Two upright cheeks carry a robot's wrist, one with a toothed belt in its outer face, the other with coiled motor leads; this part closes either of them, 100 a year. Measured from the wrist's axis, a cheek is round at the bottom with a radius of 78 mm and narrows to a neck 124 mm wide from 85 mm up. The pockets reach a radius of 62 mm round the axis and 50 mm either side in the neck, and end 330 mm up. An outer shroud leaves 8 mm beside the cheek. The wrist dips into open moulds, close to hot parts and hands, and the part comes off for service.

One piece should fit both cheeks, so outline and holes are symmetrical about the neck's centre line; turned round, it fits the other side.

It carries no load and only keeps fingers and dirt out. Near hot mouldings a 3 mm sheet of 6061-T6 is safer than plastic, and it leaves 5 mm to the shroud. Three millimetres also take a countersunk M4 head, 2.5 mm deep, so the outside stays smooth.

The outline follows the cheek's and stops at 345 mm, 15 mm past the end of the pockets. Eight screws sit on the lands beside the pockets: six in the neck at 56 mm from the centre line, and two below the axis at a radius of 69 mm.

It is flat, so laser cutting makes the outline and the countersinks follow. The outer edges are broken 0.5 mm, since hands meet them.

The model, in CadQuery:

```python
"""Cheek cover."""

import math
import cadquery as cq

CHEEK_R = 78
NECK = 62
NECK_Z = 85
COVER_T = 3
COVER_TOP = 345
CLEAR = {3: 3.4, 4: 4.5, 5: 5.5, 6: 6.6, 8: 9, 10: 11, 12: 13.5, 16: 17.5, 20: 22}
EDGE_BREAK = 0.5


def pair(half, middle=0):
    return (middle - half, middle + half)


def ring(d, count, start=0):
    return [(d / 2 * math.cos(a), d / 2 * math.sin(a)) for a in (math.radians(start + 360 * k / count) for k in range(count))]


COVER_POINTS = [(y, z) for y in pair(56) for z in (100, 215, 330)] + ring(138, 4, 45)[2:]

cover = (
    cq.Workplane("YZ")
    .moveTo(CHEEK_R, 0)
    .lineTo(CHEEK_R, 25)
    .lineTo(NECK, NECK_Z)
    .lineTo(NECK, COVER_TOP)
    .lineTo(-NECK, COVER_TOP)
    .lineTo(-NECK, NECK_Z)
    .lineTo(-CHEEK_R, 25)
    .lineTo(-CHEEK_R, 0)
    .threePointArc((0, -CHEEK_R), (CHEEK_R, 0))
    .close()
    .extrude(COVER_T)
)

for level, radius in ((25, 60), (NECK_Z, 20), (COVER_TOP, 3)):
    cover = cover.edges("|X").filter(lambda e: abs(e.Center().z - level) < 0.1).fillet(radius)

# Chamfers the outline of the outer face, where a hand meets it.
cover = cover.faces(">X").edges().chamfer(EDGE_BREAK)

cover = (
    cover.faces(">X")
    .workplane(origin=(0, 0, 0))
    .pushPoints(COVER_POINTS)
    .cskHole(CLEAR[4], 2.24 * 4, 90)
)

result = cover
```
